A small servo works a drone engine's carburettors through a short rod. It must ride on the engine, which shakes on rubber mounts, so that this movement doesn't disturb the throttle. Design what holds it.

Datum: the throttle shaft's axis, and the plane on which the servo's flange lies, square to that axis.
- Servo output: parallel to the shaft, 75 mm ahead, at the same height.
- Servo body: 40 x 20 mm, centred 85 mm ahead, passing through the flange plane. Four M3 screws at 60.5 and 109.5 mm ahead, 5 mm above and below.
- Engine: flat top 37 mm below the shaft, with two M4 threads 61 and 95 mm ahead, 59.5 mm inboard of the flange plane. The flat starts only 54.5 mm inboard of that plane; nearer to it, the cylinder's fins come up to 40 mm below the shaft.
- The rod pulls or pushes with up to 83 N, level with the end of a 24 mm arm that points up.
- Engine vibration, heat, petrol. 40 a year.

The servo needs an upright face and the engine offers a level one, so the bracket is an angle with a single bend. I laser-cut it from 3 mm 5052-H32, which bends without cracking at a 3 mm inside radius, and anodise it.

The upright is 66 mm long and 54 mm high. Its window is 40.6 x 20.6 mm, 0.3 mm clear of the servo all round. The M3 threads are tapped straight into the sheet: 3 mm gives six turns, and no loose nuts are left to shake off. These screws and the two in the engine are set with medium thread-locker, as they could shake out too. The foot reaches 67.5 mm inboard, past the two engine screws.

The rod acts 37 + 24 = 61 mm above the foot, so it twists the foot with 83 x 0.061 = 5 N m. A strip of 66 x 3 mm takes that with about 26 MPa. The foot hangs 54.5 mm out past the engine's flat, 3 mm over the cylinder's fins. The overhang is long, so its vibration on the running engine still has to be checked.

The part in FreeCAD (millimetres):

```python
"""Throttle bracket. x points ahead, y outboard and z down; the origin lies on the throttle shaft's axis, 1.5 inboard of the flange plane"""

import math
import FreeCAD as App
import Part
from FreeCAD import Vector

SIDES = (1, -1)  # left and right, or upper and lower
CLEAR = {3: 3.4, 4: 4.5, 5: 5.5, 6: 6.6, 8: 9, 12: 12.5}
HINGE_RIB = 3
THROTTLE_SERVO = {"width": 20, "length": 40, "back": 10, "link": 75}  # case, its reach behind the output, length of the link
CARB = (-155, 58, 92)
CASE_R = 55
THROTTLE_Y = -84

DOWN = Vector(0, 0, -1)
RIGHT = Vector(0, -1, 0)


def servo_screws(servo):
    return [(x, s * servo["width"] / 4) for x in (-servo["back"] - 4.5, servo["length"] - servo["back"] + 4.5) for s in SIDES]


def strip(x, outer, top, foot, end, t, r):
    """The section, at x, of a strip bent at right angles; r is the inside radius."""
    cy, cz = outer - t - r, foot - t - r  # centre of the bend

    def line(a, b):
        return Part.LineSegment(Vector(x, *a), Vector(x, *b)).toShape()

    def bend(radius):
        d = radius * math.sqrt(0.5)
        return Part.Arc(Vector(x, cy + radius, cz), Vector(x, cy + d, cz + d), Vector(x, cy, cz + radius)).toShape()

    return Part.Face(Part.Wire([
        line((outer, top), (outer, cz)),
        bend(r + t),
        line((cy, foot), (end, foot)),
        line((end, foot), (end, foot - t)),
        line((end, foot - t), (cy, foot - t)),
        bend(r),
        line((outer - t, cz), (outer - t, top)),
        line((outer - t, top), (outer, top)),
    ]))


BRACKET_T, BRACKET_L, BRACKET_FOOT = 3, 66, CARB[2] - CASE_R
BRACKET_X = THROTTLE_SERVO["link"] - THROTTLE_SERVO["back"] + THROTTLE_SERVO["length"] / 2
BRACKET_WINDOW = (THROTTLE_SERVO["length"] + 0.6, THROTTLE_SERVO["width"] + 0.6)
BRACKET_SCREWS = [(BRACKET_X + x, THROTTLE_Y + 26) for x in (-24, 10)]
BRACKET_TAPS = [(THROTTLE_SERVO["link"] + x, z) for x, z in servo_screws(THROTTLE_SERVO)]

section = strip(BRACKET_X - BRACKET_L / 2, HINGE_RIB / 2, -17, BRACKET_FOOT, THROTTLE_Y + 18, BRACKET_T, BRACKET_T)
bracket = section.extrude(Vector(BRACKET_L, 0, 0))

window = Part.makeBox(BRACKET_WINDOW[0], 10, BRACKET_WINDOW[1],
                      Vector(BRACKET_X - BRACKET_WINDOW[0] / 2, -5, -BRACKET_WINDOW[1] / 2))
holes = [Part.makeCylinder(CLEAR[4] / 2, BRACKET_T, Vector(x, y, BRACKET_FOOT), DOWN) for x, y in BRACKET_SCREWS]
holes += [Part.makeCylinder(3 / 2, BRACKET_T, Vector(x, HINGE_RIB / 2, z), RIGHT) for x, z in BRACKET_TAPS]

result = bracket.cut([window] + holes)
Part.show(result)
```
